The grid plug of an outdoor 10 kW inverter, 400 V and 16.9 A a phase, goes up into a recess in the case's bottom wall and is held by an M40 × 1.5 coupling ring; 100,000 sockets a year. Inside the 2 mm wall, round a 40.3 mm hole, stand four M3 studs on a 40 mm square and a foam gasket to be squeezed from 2 to 1.2 mm; the case's floor is 38 mm from the axis and the next socket 41 mm. Five contacts come in from behind on a 22 mm circle, 72° apart, each with a collar 7 × 6 mm, a body of 5.4 mm and a 4 mm pin, 13 mm long but 16 for earth, which must make first; a disc held by one central 2.9 mm screw backs them, and live parts need 6.3 mm of creepage.

Nothing may stand out of the case here, so the socket is a well 38 mm wide and 30 mm deep behind a 50 mm square flange. PA6 V0 insulates and moulds well; the core of the thread unscrews.

The M40 thread takes the first 9 mm of the well. The wall is 3.2 mm thick beyond it and 2.2 mm at the thread.

The plug has to be lined up before any pin touches it. A key on the well's side starts 10 mm in, the earth pin 14 and the others 17. So the plug runs 4 mm on the key before earth makes, and 7 before the rest.

Behind the 3 mm floor, bosses make 10 mm of depth for each contact: 6 for its collar and 4 for its body. The shoulder between stops a contact that is pulled outward. The disc is still drawn flat: under it, neighbouring collars are 12.9 − 7 = 5.9 mm apart, and the 6.3 is missed by 0.4 mm. So the disc's designer is asked for five ribs on its underside, 1 mm thick and 1.5 mm high, one in each 3.2 mm gap between neighbouring pins' bosses, from 5 mm off the axis out to its rim. The shortest path then crosses 1.38 mm of boss and 1.85 mm to the rib's edge on each side: 2 × (1.38 + 1.85) + 1 = 7.5 mm. The socket keeps those gaps free for the ribs, and none may be fitted with a flat disc.

Feet 1.2 mm high round the stud holes stop the nuts at the foam's proper squeeze.

The model, in FreeCAD:

```python
"""AC socket."""

import math
import FreeCAD as App
import Part
from FreeCAD import Vector

DRAFT, PIN_DRAFT = 0.5, 0.6  # of mouldings: walls, and small cored holes
ROOT_R = 0.6  # inside corners of mouldings
GASKET_GAP = 1.2
CLEAR = {2.2: 2.6, 2.9: 3.3, 3: 3.4, 4: 4.5, 5: 5.5}
PILOT = {2.2: 1.7, 2.9: 2.3, 3: 2.5, 4: 3.3}  # tap drills and pilot holes
PIN_SEAT_D = 6.8
PIN_SEAT_L = 6
PIN_BODY_D = 5.4
LOCK_T = 2
AC_WELL_D = 38
AC_WELL_L = 30
AC_FLANGE = (50, 50, 5)
AC_STUDS = 40
AC_PIN_CIRCLE = 22
AC_L = 40
AC_THREAD = 40
AC_THREAD_L = 9
AC_LOCK_BOSS_D = 6.5
AC_BOSS_D = 10
AC_FOOT_D = 6
SOCKET_WALL = 2.2
SOCKET_FLANGE_T = 3


def polar(radius, angle):
    return (radius * math.cos(math.radians(angle)), radius * math.sin(math.radians(angle)))


def lean(height, angle=DRAFT):
    """How far a drafted wall leans over its height."""
    return height * math.tan(math.radians(angle))


def drafted_cylinder(diameter, height, place, angle=DRAFT):
    """A round that narrows upward from its diameter at this place."""
    return Part.makeCone(diameter / 2, diameter / 2 - lean(height, angle), height, place)


def cored_hole(diameter, depth, place):
    """The core of a drafted hole open at this place: upward, or downward where depth is negative. The diameter is that of its far end."""
    return Part.makeCone(diameter / 2 + lean(abs(depth), PIN_DRAFT), diameter / 2, abs(depth), place, Vector(0, 0, depth))


def square(size, y, z):
    """A level square outline centred on x = 0."""
    s = size / 2
    return Part.makePolygon([Vector(-s, y - s, z), Vector(s, y - s, z), Vector(s, y + s, z), Vector(-s, y + s, z), Vector(-s, y - s, z)])


def circles(shape, z, diameter):
    """The round edges of this diameter at this height."""
    return [
        e for e in shape.Edges
        if isinstance(e.Curve, Part.Circle) and abs(e.Curve.Center.z - z) < 0.01 and abs(2 * e.Curve.Radius - diameter) < 0.01
    ]


AC_PINS = [polar(AC_PIN_CIRCLE / 2, angle) for angle in (126, 54, 342, 198, 270)]  # L1, L2, L3, N, PE

floor = AC_WELL_L + SOCKET_FLANGE_T

# Flange and body
width, depth, corner_r = AC_FLANGE
socket = Part.makeBox(width, depth, SOCKET_FLANGE_T, Vector(-width / 2, -depth / 2, 0))
socket = socket.makeFillet(corner_r, [e for e in socket.Edges if e.BoundBox.ZLength > SOCKET_FLANGE_T / 2])
socket = socket.fuse(drafted_cylinder(AC_THREAD + 2 * SOCKET_WALL, floor, Vector(0, 0, 0))).removeSplitter()
socket = socket.makeFillet(2 * ROOT_R, circles(socket, SOCKET_FLANGE_T, AC_THREAD + 2 * (SOCKET_WALL - lean(SOCKET_FLANGE_T))))

# Bosses of the pins and the lock; the gaps between the pins' bosses stay free for the ribs under the lock's disc
bosses = [drafted_cylinder(AC_BOSS_D, AC_L - floor, Vector(x, y, floor), 2 * DRAFT) for x, y in AC_PINS]
bosses.append(drafted_cylinder(AC_LOCK_BOSS_D, AC_L - floor, Vector(0, 0, floor), 2 * DRAFT))
socket = socket.fuse(bosses).removeSplitter()
socket = socket.makeFillet(ROOT_R, circles(socket, floor, AC_BOSS_D) + circles(socket, floor, AC_LOCK_BOSS_D))
socket = socket.cut(cored_hole(PILOT[2.9], AC_WELL_L + LOCK_T - AC_L, Vector(0, 0, AC_L)))

# Well and thread
socket = socket.cut(drafted_cylinder(AC_WELL_D, AC_WELL_L, Vector(0, 0, 0)))
socket = socket.makeFillet(2 * ROOT_R, circles(socket, AC_WELL_L, AC_WELL_D - 2 * lean(AC_WELL_L)))
socket = socket.cut(Part.makeCylinder(AC_THREAD / 2, AC_THREAD_L))

# Key beside the earth pin: a plug runs 4 on it before it reaches that pin, and 7 before the others
key_y = -AC_WELL_D / 2 + 0.5
key_end = AC_THREAD_L + 1
key = Part.makeLoft([square(3 - 2 * lean(AC_WELL_L - key_end), key_y, key_end), square(3, key_y, AC_WELL_L)], True, True)
socket = socket.fuse(key).removeSplitter()

# Pin seats and holes
seat_z = AC_L - PIN_SEAT_L
socket = socket.cut([Part.makeCylinder(PIN_SEAT_D / 2, PIN_SEAT_L, Vector(x, y, seat_z)) for x, y in AC_PINS])
socket = socket.makeFillet(ROOT_R / 2, circles(socket, seat_z, PIN_SEAT_D))
socket = socket.cut([cored_hole(PIN_BODY_D + 0.1, seat_z - AC_WELL_L, Vector(x, y, AC_WELL_L)) for x, y in AC_PINS])

# Feet and stud holes
studs = [Vector(x, y, -GASKET_GAP) for x in (-AC_STUDS / 2, AC_STUDS / 2) for y in (-AC_STUDS / 2, AC_STUDS / 2)]
socket = socket.fuse([Part.makeCylinder(AC_FOOT_D / 2, GASKET_GAP, p) for p in studs]).removeSplitter()
socket = socket.cut([Part.makeCylinder(CLEAR[3] / 2, GASKET_GAP + SOCKET_FLANGE_T, p) for p in studs])

result = socket
Part.show(result)
```
